- Moving base under a printer's hot plate. Datum: the plate's centre, at the top of the roller blocks; Y to the rear.
- Four blocks, 50 wide: X ±156, Y 46 and 150, M4 on a 30 square.
- Aluminium plate, 430 square, underside at Z 22, up to 110 °C. Four M4 levelling screws at ±189, ±189; the plate must stay centred and may be set 3 lower. Insulation hangs to Z 12.5.
- Belt clamp: 2.9 mm screws at X 5, Y 94 and 112.
- Cable chain at X −88: M3 at ±4, Y 162, and ±10, Y 176. Cables rise at Y 196.5, through a nylon snap bush for a 19 mm hole.
- Below: frame at Z −31; motor and its bracket at Z −1.8 between X −76 and 11.
- Beside: the lead screws' brackets, fixed to the frame, from X ±219.5 outward and up to Z 4.
- Load: plate 3.7 kg, print 5 kg, half of it on the front screws.
- Earth connection needed. 800 a year.

The front screws hang 235 ahead of the front blocks, so bending settles the shape, and low mass helps the drive. I use 3 mm 5052 sheet, which folds without cracking at an inner radius of 4.

Two ribs, 30 deep, are bent down out of windows at X ±123. They pass 5 beside the blocks and 4 above the frame. Alone, resting on both pairs of blocks, they sag about 25 × 235² × (235 + 104) / (3 × 70,000 × 13,500) = 0.17 mm under 25 N, the print's half. The plate's half, 18 N, adds 0.12 mm, which levelling takes out. Between them nothing is folded down, so the motor passes.

Lips fold up all round. Front and rear ones, 21 high, stand outside the plate; the side ones lie under it and are 18 high, which leaves 4 for levelling. At 434 wide, the carrier passes the lead screws' brackets with 2.5 to spare on each side.

The hot plate grows 267 × 23.6×10⁻⁶ × 90 = 0.57 mm toward each corner. Slots 4.5 × 6, pointing at the centre, allow 1.0. Cables rise through a 19 mm hole. Lips, ribs and windows get broken edges, then powder coat, masked at the earth stud.

CAD program (CadQuery, mm):

```python
"""Bed carrier."""

import math
import cadquery as cq

X, Y, Z = cq.Vector(1, 0, 0), cq.Vector(0, 1, 0), cq.Vector(0, 0, 1)
SIDES = (-1, 1)  # left, right
CLEAR = {2: 2.6, 2.5: 2.9, 3: 3.4, 4: 4.5, 5: 5.5, 8: 8.5}  # clearance holes
PLATE = 3
CLINCH = {3: (4.2, 6.3, 1.5), 4: (5.4, 7.9, 2)}  # self-clinching nuts: hole, body, height
Y_RAIL_X = 156
Y_BLOCK_HOLES = 30
Y_BLOCKS = (46, 150)
CARRIER_W = 434
CARRIER_L = 440
CARRIER_LIP = 21
CARRIER_SIDE_LIP = 18
CARRIER_R = 4
RIB_X, RIB_Y, RIB_H, RIB_NOSE, SPINE_W = 123, (-170, 136), 30, (60, 15), 44  # the ribs that carry the bed's front, folded down out of the carrier's windows
RIB_GAP, REAR_WINDOW, REAR_WINDOW_AT = PLATE + 1, (170, 40, 12), (35, 172)
LEVEL_AT = 189
LEVEL_SLOT = 1.5  # the levelling screws stand in slots that point at the bed's centre, so the hot plate grows and stays flat
CARRIER_EARTH_AT = (-45, 205)
Y_CLAMP_Y = 103
Y_CLAMP_SCREWS = [(5, -9), (5, 9)]
CHAIN_X = -88
CHAIN_BED_Y = 143
CHAIN_SCREWS = [(-4, 19), (4, 19)]
GRIP_Y = 33
GRIP_SCREWS = 20
BED_PORT_Y = 196.5
BED_PORT_D = 19


def square(pitch, centre=(0, 0)):
    across, along = pitch if isinstance(pitch, tuple) else (pitch, pitch)
    return [(centre[0] + i * across / 2, centre[1] + j * along / 2) for i in SIDES for j in SIDES]


def fold(t, middle, length, base, way, leg, radius):
    """A bend and its flange, centred on the middle of the outer corner,
    from the panel that runs along base to the one along way."""
    reach = radius + t
    outer, inner = (reach - k * math.sqrt(0.5) for k in (reach, radius))
    return (
        cq.Workplane(cq.Plane(origin=middle, xDir=base, normal=base.cross(way)))
        .moveTo(reach, 0)
        .threePointArc((outer, outer), (0, reach))
        .lineTo(0, leg)
        .lineTo(t, leg)
        .lineTo(t, reach)
        .threePointArc((inner, inner), (reach, t))
        .close()
        .extrude(length / 2, both=True)
    )


Y_BLOCK_SCREWS = [p for side in SIDES for y in Y_BLOCKS for p in square(Y_BLOCK_HOLES, (side * Y_RAIL_X, y))]
CHAIN_END_SCREWS = [*CHAIN_SCREWS, *[(side * GRIP_SCREWS / 2, GRIP_Y) for side in SIDES]]  # of an end bracket and its cord grip, from the pivot

w, l, corner = CARRIER_W / 2, CARRIER_L / 2, PLATE + CARRIER_R
(nose, tail), gap, root = RIB_Y, RIB_GAP, RIB_X + corner + PLATE / 2
rib_middle, rib_length = (nose + tail) / 2, tail - nose

windows = (
    cq.Workplane("XY")
    .pushPoints([(side * (RIB_X + SPINE_W / 2) / 2, rib_middle) for side in SIDES])
    .rect(RIB_X - SPINE_W / 2, rib_length + 2 * gap)
    .extrude(PLATE)
    .edges("|Z")
    .fillet(gap)
)
rear_window = (
    cq.Workplane("XY", origin=(*REAR_WINDOW_AT, 0))
    .rect(*REAR_WINDOW[:2])
    .extrude(PLATE)
    .edges("|Z")
    .fillet(REAR_WINDOW[2])
)

carrier = (
    cq.Workplane("XY")
    .rect(CARRIER_W - 2 * corner, CARRIER_L - 2 * corner)
    .extrude(PLATE)
    .cut(windows)
    .cut(rear_window)
    # the ribs' bends
    .pushPoints([(side * (RIB_X + corner / 2), rib_middle) for side in SIDES])
    .rect(corner, rib_length)
    .cutBlind(PLATE)
    # the ribs' bend reliefs
    .pushPoints([(side * (root - corner), y) for side in SIDES for y in (nose - gap / 2, tail + gap / 2)])
    .rect(2 * corner, gap)
    .cutBlind(PLATE)
    .polarArray(math.hypot(LEVEL_AT, LEVEL_AT), 45, 360, 4)
    .slot2D(LEVEL_SLOT + CLEAR[4], CLEAR[4])
    .cutBlind(PLATE)
    .pushPoints(Y_BLOCK_SCREWS)
    .circle(CLEAR[4] / 2)
    .cutBlind(PLATE)
    .pushPoints([(x, Y_CLAMP_Y + y) for x, y in Y_CLAMP_SCREWS])
    .circle(CLEAR[3] / 2)
    .cutBlind(PLATE)
    .pushPoints([(CHAIN_X + x, CHAIN_BED_Y + y) for x, y in CHAIN_END_SCREWS])
    .circle(CLINCH[3][0] / 2)
    .cutBlind(PLATE)
)
for centre, d in (((CHAIN_X, BED_PORT_Y), BED_PORT_D), (CARRIER_EARTH_AT, 4)):
    carrier = carrier.pushPoints([centre]).circle(d / 2).cutBlind(PLATE)

rib_noses = (
    cq.Workplane("YZ")
    .polyline([(nose, PLATE - RIB_NOSE[1]), (nose + RIB_NOSE[0], PLATE - RIB_H), (nose, PLATE - RIB_H)])
    .close()
    .extrude(w, both=True)
)
for side in SIDES:
    rib = fold(PLATE, (side * RIB_X, rib_middle, PLATE), rib_length, X * side, Z * -1, RIB_H, CARRIER_R)
    carrier = (
        carrier.union(rib.cut(rib_noses))
        .union(fold(PLATE, (0, side * l, 0), CARRIER_W - 2 * corner, Y * -side, Z, CARRIER_LIP, CARRIER_R))
        .union(fold(PLATE, (side * w, 0, 0), CARRIER_L - 2 * corner, X * -side, Z, CARRIER_SIDE_LIP, CARRIER_R))
    )

result = carrier
```
